Lower body of a pool vacuum: it stores 2 L of debris and carries the running gear. Datum: centre of the robot on the pool floor; Y is travel.

- Cover: seam at z 89.5, outline 272 × 300 mm. Filter flanges rest at z 89.8.
- Wheels: 79 × 12.5, outer faces at x ±122, 5 mm axles at z 39.5; covers outside them.
- Forks: 7 mm stems at y ±123.5, swinging 20°; 4 mm locking pins 12.2 mm beside them, for 0° (rear) and 3° or 6° (front).
- Latches at both ends: 31.2 wide; 26 mm teeth with tops at z 86.25; 12 mm hooks at z 52.7.
- Intake flap: 4 mm pegs at y −16.5, z 41.1; opens 70°.
- Drain flaps: 48 mm, 4 mm stems, y ±57. Drain within 20 s.
- Scraper: 200 long, y 92.5.
- Ballast: two bars 29 × 116 × 6 at x ±83, holes 60 apart.
- Load: 50 N, 40 of it water, hung on the latch teeth.
- Chlorinated water, 5 to 35 °C.
- 40,000 a year.

So many seats in one body call for a moulding. ABS suits the wet, lightly loaded job. The cavity forms the floor and end pockets, and slides form the wheel wells and sunk side panels. One more slide at each end, drawn along Y, forms the opening for the latch's hook, z 47 to 54: the band of wall under it blocks the cavity's downward draw.

- The floor is 3 mm thick, with its underside at z 12. Walls grow to 4.3 mm at z 45, where the corner panels sink 2.4 mm, so about 1.9 mm remains.
- The 120 × 20 mm mouth rises to z 40, 25 mm above the inner floor, which, with the flap, keeps debris from sliding back out.
- Each drain has six windows between 2.5 mm spokes. The two drains open 2,040 mm² in all.
- A 3 mm ledge at each end hangs on the latch tooth and takes 25 N. The hook gets its own lip lower down and carries no weight.
- Floor ribs 9 mm high are open in the middle, so water reaches the drains.
- A tongue above the seam locates the cover. It stops short of the latches.

CAD program (CadQuery, mm):

```python
"""Base tub."""

from math import acos, atan2, cos, degrees, radians, sin, sqrt, tan
import cadquery as cq

BODY_WALL, WALL = 3, 2.2  # of tub, cover and wheels; of the rest
DRAFT, FINE_DRAFT = 1, 0.6  # degrees: walls; ribs, bosses and bores
BOSS_D = 6.5
PILOT_D = 2.2
LEAD_IN = 0.4
FLOOR_Z, SEAM_Z = 12, 89.5
HALF_W, HALF_L = 136, 150
END_R, CORNER_R, SIDE_R = 330, 42, 265  # the three arcs of each quarter of the plan
SIDE_LEAN, END_LEAN = (3.5, 4.5), (5, 5.5)  # inward from seam to floor: by even draft, by the tuck at the bottom
TUB_WALLS = [(FLOOR_Z + BODY_WALL, 4.2), (16.2, 3.3), (25, 3.5), (38, 4), (45, 4.3), (71, 3.4), (80, 3.2), (94, 3)]  # z, wall
TONGUE_INSET = 1.6
TONGUE_TOP = 92
PANEL_ROWS = [(37.2, -0.3, 45.5, 59.5), (44.7, 2.4, 43.5, 57.5), (70, 1.3, 35, 49), (80, -0.3, 32.5, 45.5)]  # z, depth, x of the edge by the latch, y of the edge by the wheel
PANEL_RAMP = 2.4  # width of a panel's edge for each mm of depth
PANEL_ROOT_R, PANEL_EDGE_R = 10, 5  # blends of every sunk panel: its floor and corners, its rim
ARCH_R, WELL_X, WELL_WALL = 46.5, 105, 2.6
NOTCH_HALF, NOTCH_Z, NOTCH_Y, NOTCH_R, NOTCH_BLEND = 30.5, 38, 111.5, 5, 1.5
RECESS_HALF, RECESS_Y = 16.2, 143
CATCH_HALF, CATCH_Y, CATCH_Z, CATCH_LIP_Y, CATCH_LIP = 6.6, 133.8, 54, 137, 1.2  # pocket and lip for the latch's hook
CATCH_SILL_Y, CATCH_SILL_Z = 140.5, 47
MOUTH_W, MOUTH_L, MOUTH_Z = 120, 20, 40
DRAIN_Y = 57
DRAIN_HUB_R = 7
DRAIN_R = 21
DRAIN_SPOKE = 2.5
DRAIN_STEM_D = 4
SCRAPER_Y = 92.5
SCRAPER_HALF = 100
SCRAPER_T = 3
SCRAPER_ROOT = 6
BALLAST_X = 83
BALLAST_W = 29
BALLAST_T = 6
BALLAST_PITCH = 60
FLOOR_RIBS, RIB_H, RIB_GAP, FENCE_H = (26, 84), 9, 10, 5.5  # y of each
LEDGE_Y, LEDGE_T = 146.2, 3  # the tub hangs by it on the latch's tooth
WHEEL_R = 39.5
AXLE_D = 5
AXLE_X = 105.2
HUB_X0 = 114
RUN_PLAY = 0.3
CLIP_Z1 = 39
CLIP_Y = 45.7
CLIP_BARB = 1.2
CLIP_X = 111.9
FORK_Y = 123.5
STEM_D = 7
STEM_TOP = 46.3
STEER_ANGLES = (3, 6)
STEER_X = 12.2
STEER_D = 4
STEER_SEAT_Z = 45
STEER_GRIP_D = 5.2
STEER_GRIP_L = 4.8
FLAP_Y, FLAP_Z, FLAP_HALF, FLAP_PEG_D, FLAP_TAIL, FLAP_OPEN = -16.5, MOUTH_Z + WALL / 2, 63, 4, 8, 70
NECK_Z = 161.5
LATCH_POCKET_HALF = 19
FILTER_Z = 74
FILTER_H = 18
FILTER_END_Y = 138.3
FILTER_FLANGE = 4.5
FILTER_RESTS = [(0, 0.95), (1, 0.7), (2, 0.3)]  # which arc of the quarter, and how far along it
ENDS = [cq.Location((0, 0, 0), (0, 0, 1), angle) for angle in (0, 180)]
FLOOR_TOP = FLOOR_Z + BODY_WALL
FILTER_TOP = FILTER_Z + FILTER_H
STEER_HOLES = [*((s * STEER_X * cos(radians(a)), FORK_Y - s * STEER_X * sin(radians(a))) for s, a in zip((1, -1), STEER_ANGLES)), (-STEER_X, -FORK_Y)]
BALLAST_HOLES = [(0, -BALLAST_PITCH / 2), (0, BALLAST_PITCH / 2)]
TO_X = cq.Location((0, 0, 0), (0, 1, 0), 90)  # lays a shape's Z axis along +X


def slope(angle):
    return tan(radians(angle))


def at_ends(shapes):
    """Shapes of the +Y end, and the same turned to the other end."""
    return [shape.moved(end) for end in ENDS for shape in shapes]


def post(d, root, tip, draft=FINE_DRAFT):
    """A boss or core pin along Z, d across at its root and drafted toward its tip."""
    height, base, way = abs(tip - root), cq.Vector(0, 0, root), cq.Vector(0, 0, tip - root)
    return cq.Solid.makeCone(d / 2, d / 2 - height * slope(draft), height, base, way) if draft else cq.Solid.makeCylinder(d / 2, height, base, way)


def rib(x0, x1, y0, y1, root, tip, draft=FINE_DRAFT):
    """A rib or pocket along Z with these sizes at its root, drafted toward its tip."""
    inset = abs(tip - root) * slope(draft)
    outline = lambda z, i: cq.Wire.makePolygon([cq.Vector(x0 + i, y0 + i, z), cq.Vector(x1 - i, y0 + i, z), cq.Vector(x1 - i, y1 - i, z), cq.Vector(x0 + i, y1 - i, z)], close=True)
    return cq.Solid.makeLoft([outline(root, 0), outline(tip, inset)], True)


def turned(*outline):
    """The solid that an outline of (r, z) sweeps about Z."""
    return cq.Workplane("XZ").polyline(outline).close().revolve(360, (0, 0, 0), (0, 1, 0)).val()


def bore(d, mouth, end, lead=LEAD_IN, draft=0):
    """A hole along Z, d across at its end, with a lead-in chamfer at its mouth."""
    way, r = 1 if end > mouth else -1, d / 2 + (abs(end - mouth) - lead) * slope(draft)
    return turned((0, mouth), (r + lead, mouth), (r, mouth + way * lead), (d / 2, end), (0, end))


def pilot(mouth, end):
    """The cored hole for a tapping screw."""
    return bore(PILOT_D, mouth, end, draft=FINE_DRAFT)


def across(outline, half):
    """An outline of (y, z), extruded to both sides of x = 0."""
    return cq.Workplane("YZ", origin=(-half, 0, 0)).polyline(outline).close().extrude(2 * half).val()


def polar(centre, r, angle, z=0):
    return cq.Vector(centre[0] + r * cos(angle), centre[1] + r * sin(angle), z)


def quarters(shape):
    """A shape of the quarter at +X, +Y, and its three mirror images."""
    other = shape.mirror("YZ")
    return at_ends([shape, other])


def plan_arcs(z, inset=0):
    """End, corner and side arc of one quarter at height z: centre, radius, angle from, angle to."""
    fall = max(SEAM_Z - z, 0) / (SEAM_Z - FLOOR_Z)
    side_in, end_in = (even * fall + tuck * fall**5 for even, tuck in (SIDE_LEAN, END_LEAN))
    end_r, corner_r, side_r = END_R - end_in, CORNER_R - (side_in + end_in) / 2, SIDE_R - side_in
    end, side = cq.Vector(0, HALF_L - END_R, 0), cq.Vector(HALF_W - SIDE_R, 0, 0)
    span = side - end
    spread = acos(((end_r - corner_r) ** 2 + span.Length**2 - (side_r - corner_r) ** 2) / (2 * span.Length * (end_r - corner_r)))
    first = atan2(span.y, span.x) - spread
    corner = polar(end.toTuple(), end_r - corner_r, first)
    second = atan2(corner.y - side.y, corner.x - side.x)
    return [(end.toTuple(), end_r - inset, radians(90), first), (corner.toTuple(), corner_r - inset, first, second), (side.toTuple(), side_r - inset, second, 0)]


def plan_point(z, inset, arc, share):
    centre, r, a, b = plan_arcs(z, inset)[arc]
    return polar(centre, r, a + (b - a) * share, z)


def plan_normal(z, arc, share):
    """Degrees from +X to the outward normal of the wall."""
    _, _, a, b = plan_arcs(z)[arc]
    return degrees(a + (b - a) * share)


def end_point(z, inset, x):
    centre, r, _, _ = plan_arcs(z, inset)[0]
    return cq.Vector(x, centre[1] + sqrt(r * r - x * x), z)


def side_point(z, inset, y):
    centre, r, _, _ = plan_arcs(z, inset)[2]
    return cq.Vector(centre[0] + sqrt(r * r - y * y), y, z)


def plan_wire(z, inset=0):
    """The whole outline at height z: eight arcs."""
    tip, a, mid, b, flank = (plan_point(z, inset, *at) for at in ((0, 0), (1, 0), (1, 0.5), (1, 1), (2, 1)))
    flip = lambda p, sx, sy: cq.Vector(sx * p.x, sy * p.y, z)
    half = [(flip(a, -1, 1), tip, a), (a, mid, b), (b, flank, flip(b, 1, -1)), (flip(b, 1, -1), flip(mid, 1, -1), flip(a, 1, -1))]
    return cq.Wire.assembleEdges([cq.Edge.makeThreePointArc(*(flip(p, s, s) for p in arc)) for s in (1, -1) for arc in half])


def plan_loft(rows):
    """A solid through outlines at (z, inset), straight from one to the next."""
    return cq.Solid.makeLoft([plan_wire(*row) for row in rows], True)


def tub_skin():
    return cq.Solid.makeLoft([plan_wire(FLOOR_Z + (SEAM_Z - FLOOR_Z) * k / 6) for k in range(7)])


def panel():
    """What is taken out of the wall for the sunk panel that wraps round one corner."""
    sections = []
    for z, depth, x, y in PANEL_ROWS:
        ramp = PANEL_RAMP * depth
        a, mid, b = (plan_point(z, depth, 1, t) for t in (0.02, 0.5, 0.98))
        start, stop = end_point(z, depth, x + ramp), side_point(z, depth, y + ramp)
        floor = [cq.Edge.makeThreePointArc(*p) for p in ((start, end_point(z, depth, 65), a), (a, mid, b), (b, side_point(z, depth, 90), stop))]
        out = [stop, side_point(z, -2, y - 2 * PANEL_RAMP), cq.Vector(160, 50, z), cq.Vector(160, 170, z), cq.Vector(40, 170, z), end_point(z, -2, x - 2 * PANEL_RAMP), start]
        sections.append(cq.Wire.assembleEdges(floor + [cq.Edge.makeLine(p, q) for p, q in zip(out, out[1:])]))
    return cq.Solid.makeLoft(sections, True)


def blended(cutter):
    """A panel's cutter with every crease rounded that reaches into the wall."""
    skin, box = tub_skin(), cutter.BoundingBox()
    creases = [e for e in cutter.Edges() if box.zmin + 1 <= e.Center().z <= box.zmax - 1]
    return cutter.fillet(PANEL_ROOT_R, [e for e in creases if skin.isInside(e.startPoint()) or skin.isInside(e.endPoint())])


def arch_wire(x, r, foot, splay=0, lean=0):
    """An arch about the wheel's axis in the plane x. splay: draft of its legs; lean: draft of the plane, both in degrees."""
    at = lambda y, z: cq.Vector(x - (WHEEL_R + r - z) * slope(lean), y, z)
    y, z = r * cos(radians(splay)), WHEEL_R + r * sin(radians(splay))
    wide = y + (z - foot) * slope(splay)
    legs = [at(y, z), at(wide, foot), at(-wide, foot), at(-y, z)]
    return cq.Wire.assembleEdges([cq.Edge.makeThreePointArc(at(-y, z), at(0, WHEEL_R + r), at(y, z))] + [cq.Edge.makeLine(p, q) for p, q in zip(legs, legs[1:])])


def arch(x0):
    """The wheel well from x0 outward, drafted for its slide."""
    return cq.Solid.makeLoft([arch_wire(x, ARCH_R + (x - HALF_W) * slope(DRAFT), 0) for x in (x0, HALF_W + 5)], True)


def end_pockets(wall=0):
    """Roller notch, latch recess and the pocket of the hook at the +Y end, grown by wall."""
    out = HALF_L + 10
    notch = rib(-NOTCH_HALF - wall, NOTCH_HALF + wall, NOTCH_Y - wall, out, NOTCH_Z + wall, 5, -DRAFT)
    notch = notch.fillet(NOTCH_R + wall, [e for e in notch.Edges() if e.Center().y < NOTCH_Y and e.BoundingBox().zlen > 1])
    notch = notch.fillet(NOTCH_BLEND + wall, [e for e in notch.faces(">Z").Edges() if e.Center().y < HALF_L])
    return [
        notch,
        rib(-RECESS_HALF - wall, RECESS_HALF + wall, RECESS_Y - wall, out, TONGUE_TOP + 2, 30, -FINE_DRAFT),
        rib(-CATCH_HALF - wall, CATCH_HALF + wall, CATCH_Y - wall, out, CATCH_Z + wall, 30, -DRAFT),
    ]


def clip_grooves():
    """Cored from below into both legs of the wheel well at +X, for the barbs of its cover"""
    groove = rib(WELL_X - 0.5, CLIP_X + 0.4, CLIP_Y - 3, CLIP_Y + CLIP_BARB + 0.6, FLOOR_Z - 1, CLIP_Z1 + 0.4)
    return [groove, groove.mirror("XZ")]


def mouth(wall=0):
    return rib(-MOUTH_W / 2 - wall, MOUTH_W / 2 + wall, -MOUTH_L / 2 - wall, MOUTH_L / 2 + wall, FLOOR_Z - 1, MOUTH_Z, DRAFT)


def scraper_slot(wall=0):
    return rib(0.4 - SCRAPER_HALF - wall, SCRAPER_HALF - 0.4 + wall, SCRAPER_Y - SCRAPER_T / 2 - wall, SCRAPER_Y + SCRAPER_T / 2 + wall, FLOOR_Z - 1, FLOOR_Z + SCRAPER_ROOT + wall, FINE_DRAFT)


def tub_room():
    """The inside of the tub."""
    room = plan_loft(TUB_WALLS).clean()
    well = cq.Solid.makeLoft([arch_wire(x, ARCH_R + BODY_WALL, 5, FINE_DRAFT, FINE_DRAFT) for x in (WELL_X - WELL_WALL, HALF_W + 5)], True)
    room = room.cut(*at_ends([well, *end_pockets(BODY_WALL)])).clean()
    return room.cut(mouth(WALL), scraper_slot(WALL)).clean()


def on_wall(arc, share):
    """A place on the tub's wall at the filters' height, X pointing outward."""
    return cq.Location(plan_point(FILTER_Z, 0, arc, share), cq.Vector(0, 0, 1), plan_normal(FILTER_Z, arc, share))


def filter_rests():
    """Ribs up the tub's wall and on the wheel well, under the filters' flange, for one quarter"""
    top = FILTER_TOP - WALL
    rests = [rib(WELL_X - 1.5, HALF_W - 2.5, 11, 12.8, WHEEL_R + ARCH_R - 0.5, top)]
    inside = plan_loft([(z - (k == 0), wall - 1) for k, (z, wall) in enumerate(TUB_WALLS)])
    for place in FILTER_RESTS:
        rests += rib(-7.5, 3, -1.4, 1.4, FLOOR_TOP - 0.5 - FILTER_Z, top - FILTER_Z).moved(on_wall(*place)).intersect(inside).Solids()
    return rests


def drain_windows():
    """Six windows between the spokes of one drain"""
    windows = cq.Workplane("XY", origin=(0, 0, FLOOR_Z)).circle(DRAIN_R).circle(DRAIN_HUB_R).extrude(BODY_WALL)
    spoke = cq.Workplane("XY").box(2 * DRAIN_R + 2, DRAIN_SPOKE, 2 * FLOOR_TOP + 2)
    for angle in (0, 60, 120):
        windows = windows.cut(spoke.rotate((0, 0, 0), (0, 0, 1), angle))
    return windows.val()


on_axle = cq.Location((0, 0, WHEEL_R)) * TO_X
on_fork = cq.Location((0, FORK_Y, 0))
on_drain = cq.Location((0, DRAIN_Y, 0))
on_ballast = [cq.Location((BALLAST_X + x, y, 0)) for x, y in BALLAST_HOLES]
on_steer = [cq.Location((x, y, 0)) for x, y in STEER_HOLES]
ballast_top, root, cradle_x = FLOOR_TOP + BALLAST_T - 0.2, FLOOR_TOP - 0.5, FLAP_HALF + 1.9
seat_r, gate, fence = FLAP_PEG_D / 2 + 0.1, FLAP_PEG_D / 2 - 0.15, BALLAST_X - BALLAST_W / 2 - 1.5
stop_z = FLAP_Z - FLAP_TAIL * sin(radians(FLAP_OPEN)) - WALL / 2 * cos(radians(FLAP_OPEN))
lip = [(CATCH_LIP_Y - 0.65, CATCH_Z + 0.1), (CATCH_LIP_Y, CATCH_Z - CATCH_LIP), (CATCH_LIP_Y + 1, CATCH_Z - CATCH_LIP), (CATCH_LIP_Y + 3.2, CATCH_Z + 0.1)]

# it locates the cover, and is left off behind the latches
tongue = plan_loft([(SEAM_Z, TONGUE_INSET), (TONGUE_TOP, TONGUE_INSET + 0.1)])
tongue = tongue.cut(cq.Workplane("XY").box(2 * (LATCH_POCKET_HALF + WALL + 0.6), 2 * HALF_L + 10, 2 * NECK_Z).val()).clean()

skin = tub_skin().clean()
skin = skin.fillet(1.5, skin.faces("<Z").Edges()).clean()

# sunk panels, their rims rounded where they break the skin
panels = quarters(blended(panel()))
tub = skin.cut(*panels).clean()
rims = cq.Compound.makeCompound(tub.Edges()).cut(*skin.Edges(), *(e for cutter in panels for e in cutter.Edges()))
tub = tub.fillet(PANEL_EDGE_R, rims.Edges()).clean()

tub = tub.fuse(*tongue.Solids()).clean()
tub = tub.cut(tub_room()).clean()
tub = tub.cut(*at_ends([arch(WELL_X), *end_pockets(), *clip_grooves()])).clean()
underside = tub.faces("<Z")
tub = tub.fillet(NOTCH_BLEND, [e for e in underside.Edges() if abs(e.Center().x) < NOTCH_HALF + 1]).clean()
tub = tub.cut(mouth(), scraper_slot()).clean()

# the plain band under each latch
sill = rib(-CATCH_HALF - 1, CATCH_HALF + 1, CATCH_SILL_Y, RECESS_Y - (TONGUE_TOP + 2 - CATCH_SILL_Z) * slope(FINE_DRAFT), CATCH_SILL_Z, NOTCH_Z)
tub = tub.fuse(*at_ends([sill])).clean()

tub = tub.fuse(*at_ends([
    across(lip, CATCH_HALF + 0.5),  # the latch's hook snaps behind it
    rib(-RECESS_HALF - 1, RECESS_HALF + 1, RECESS_Y - 1, LEDGE_Y, SEAM_Z, SEAM_Z - LEDGE_T, DRAFT),
    post(10, WELL_X - 0.5, HUB_X0).moved(on_axle),
    post(STEM_D + 2 * WALL, NOTCH_Z + 1, STEM_TOP - RUN_PLAY).moved(on_fork),  # sleeve of the fork
    *(post(BOSS_D, root, ballast_top).moved(place) for place in on_ballast),
    *(rib(RIB_GAP / 2, fence, s * y - 0.9, s * y + 0.9, root, FLOOR_TOP + RIB_H) for y in FLOOR_RIBS for s in (1, -1)),  # open in the middle, toward the drains
    rib(fence - 1, fence + 1, -FLOOR_RIBS[-1] - 2, FLOOR_RIBS[-1] + 2, root, FLOOR_TOP + FENCE_H),  # fence of the ballast
    rib(-1, 1, FILTER_END_Y - FILTER_FLANGE + 0.3, RECESS_Y - 2, CATCH_Z + 2, FILTER_TOP - WALL),  # rest of the filter's end
])).clean()
tub = tub.fuse(
    *(post(STEER_GRIP_D + 4, NOTCH_Z + 1, STEER_SEAT_Z).moved(place) for place in on_steer),
    *(rib(x - 1.5, x + 1.5, FLAP_Y - 4.5, FLAP_Y + 4.5, root, FLAP_Z + 3.5) for x in (-cradle_x, cradle_x)),  # cradles of the intake flap
    rib(-1, 1, FLAP_Y - FLAP_TAIL, -MOUTH_L / 2 - 0.8, root, stop_z),  # and its stop
    *(copy for rest in filter_rests() for copy in quarters(rest)),
).clean()

tub = tub.cut(*at_ends([
    bore(AXLE_D + 0.1, HUB_X0, AXLE_X).moved(on_axle),
    bore(STEM_D + 0.2, NOTCH_Z, STEM_TOP, draft=FINE_DRAFT).moved(on_fork),
    *(pilot(ballast_top, FLOOR_TOP - 1.7).moved(place) for place in on_ballast),
    bore(DRAIN_STEM_D + 0.1, FLOOR_Z, FLOOR_TOP).moved(on_drain),
    drain_windows().moved(on_drain),
])).clean()
cradle = post(2 * seat_r, -2, 2, 0).moved(TO_X).fuse(across([(-gate, 0), (gate, 0), (gate, 2), (gate + 0.8, 3.6), (-gate - 0.8, 3.6), (-gate, 2)], 2))
steps = [bore(STEER_GRIP_D + 0.1, STEER_SEAT_Z, STEER_SEAT_Z - STEER_GRIP_L - 0.2, draft=FINE_DRAFT), bore(STEER_D + 0.1, STEER_SEAT_Z - STEER_GRIP_L - 0.2, NOTCH_Z)]
tub = tub.cut(
    *(step.moved(place) for step in steps for place in on_steer),
    *(cradle.moved(cq.Location((x, FLAP_Y, FLAP_Z))) for x in (-cradle_x, cradle_x)),
).clean()

result = cq.Workplane(obj=tub)
```
